- Foot for a pair of guide posts on one side of a robot's lifting head.
- Datum: the middle of the head's side rail, at its underside, on the rail's inner face. Along counts to the right as one looks inward.
- Rail: vertical face 12.7 mm high, with 4.6 mm square holes at 12.7 mm pitch, 6.35 mm up; those at −12.7 and +12.7 mm along are free.
- Posts: two, 127 mm long, each on a 12.4 mm round foot and held by a No. 8-32 stud with a nut below. They lean 23 degrees inward from vertical.
- The middle of the pair is 6.4 mm along, 20.2 mm inward and 26.8 mm up. The posts are 12.7 mm apart, on a line skewed 12 degrees to the rail: the one farther along stands farther inward. A steel strip is screwed across their tips.
- Load: the posts' own 12 g each, 7 g of strip and screws at their tips, and knocks.
- One a year, indoors, carried on a lift.

Both faces this piece needs are flat: one against the rail, one square to the posts. A single bend in sheet joins them, so I laser-cut it from 1.3 mm 5052-H32 and bend it once.

The leg lies against the rail's 12.7 mm and runs straight on to a height of 31.4 mm. There it bends over, with its crest at 34 mm, into a slope that falls inward at 23 degrees, so posts set square on it lean by the same angle. The slope runs 24.5 mm beyond the bend. The posts' holes sit 16.7 and 19.3 mm down it, which leaves the nuts room beside the leg.

The skew costs nothing in a laser-cut piece: the two post holes are simply cut on a line turned by 12 degrees.

The piece is 44.5 mm wide, which takes in both rail screws and, along the rail, both feet. Because of the skew, one foot overhangs the slope's lower edge by 1 mm. The other holes are a staggered pattern of 4.6 mm squares; those that would run into a post hole are left out. One 3 mm diamond is cut on the bend's line, level with the middle of the posts.

CAD program (CadQuery, mm):

```python
"""Near guide bracket."""

import math
import cadquery as cq

P = 12.7  # pitch of the hole grid
HOLE = 4.6  # square holes
T = 1.3  # wall and inner bend radius of the bracket
NOTCH = 1.5
GUIDE_SEAT = 18
GUIDE_PLATE = 24.5
GUIDE_T = T
GUIDES = {  # side, the bracket's ends along x, the middle of the two standoffs, height of the bend, lean, and skew of the strip
    "Near": (-1, (-2 * P, 1.5 * P), P / 2, 34, 23, 12),
    "Far": (1, (-1.5 * P, P / 2), -P / 2, 33, 46, 8),
}
X = cq.Vector(1, 0, 0)


def polar(r, degrees):
    return r * math.cos(math.radians(degrees)), r * math.sin(math.radians(degrees))


def bent_diamond(plane):
    """A diamond that was cut on a bend's line opens outward, along z from the bend's axis."""
    near, far = [[(NOTCH, 0), (0, 1.05 * r), (-NOTCH, 0), (0, -1.05 * r)] for r in (T / 2, 2.5 * T)]
    return (
        cq.Workplane(plane)
        .workplane(offset=T / 2)
        .polyline(near)
        .close()
        .workplane(offset=2 * T)
        .polyline(far)
        .close()
        .loft(ruled=True)
    )


def guide_seats(which):
    """Where the two standoffs stand on a bracket's slope."""
    side, _, middle, _, _, skew = GUIDES[which]
    return [cq.Vector(-side * middle, GUIDE_SEAT) + cq.Vector(polar(-side * k * P / 2, skew)) for k in (-1, 1)]


def staggered(which, first):
    """Three staggered rows of holes across a guide bracket, from the row at first; those on its ends are halved."""
    side, (left, right) = GUIDES[which][:2]
    return [cq.Vector(-side * x, first + row * P / 2) for row in range(3) for k in range(-3, 3) if left - 1 < (x := (k + row % 2 / 2) * P) < right + 1]


def slope_holes(which):
    seats = guide_seats(which)
    return [*seats, *[at for at in staggered(which, GUIDE_SEAT - P) if min((at - seat).Length for seat in seats) > HOLE]]


def guide_slope(which):
    """The top face of a guide bracket, from where its bend ends."""
    high, lean = GUIDES[which][3:5]
    out = cq.Vector(0, *polar(1, 90 - lean))
    return cq.Plane(cq.Vector(0, 2 * GUIDE_T, high - 2 * GUIDE_T) + out * (2 * GUIDE_T), X, out)


which = "Near"

side, ends, middle, high, lean, _ = GUIDES[which]
centre = cq.Vector(2 * GUIDE_T, high - 2 * GUIDE_T)
bisector = 135 - lean / 2

part = (
    cq.Workplane("YZ")
    .workplane(offset=-side * sum(ends) / 2)
    .moveTo(GUIDE_T, centre.y)
    .lineTo(GUIDE_T, 0)
    .lineTo(0, 0)
    .lineTo(0, centre.y)
    .threePointArc(centre + cq.Vector(polar(2 * GUIDE_T, bisector)), centre + cq.Vector(polar(2 * GUIDE_T, 90 - lean)))
    .polarLine(GUIDE_PLATE, -lean)
    .polarLine(GUIDE_T, -90 - lean)
    .polarLine(GUIDE_PLATE, 180 - lean)
    .threePointArc(centre + cq.Vector(polar(GUIDE_T, bisector)), cq.Vector(GUIDE_T, centre.y))
    .close()
    .extrude((ends[1] - ends[0]) / 2, both=True)
)
part = part.cut(cq.Workplane(guide_slope(which)).pushPoints(slope_holes(which)).rect(HOLE, HOLE).extrude(-GUIDE_T))
part = part.cut(cq.Workplane("XZ").pushPoints(staggered(which, P / 2)).rect(HOLE, HOLE).extrude(-GUIDE_T))
if which == "Near":
    part = part.cut(bent_diamond(cq.Plane(cq.Vector(middle, centre.x, centre.y), X, cq.Vector(0, *polar(1, bisector)))))

result = part
```
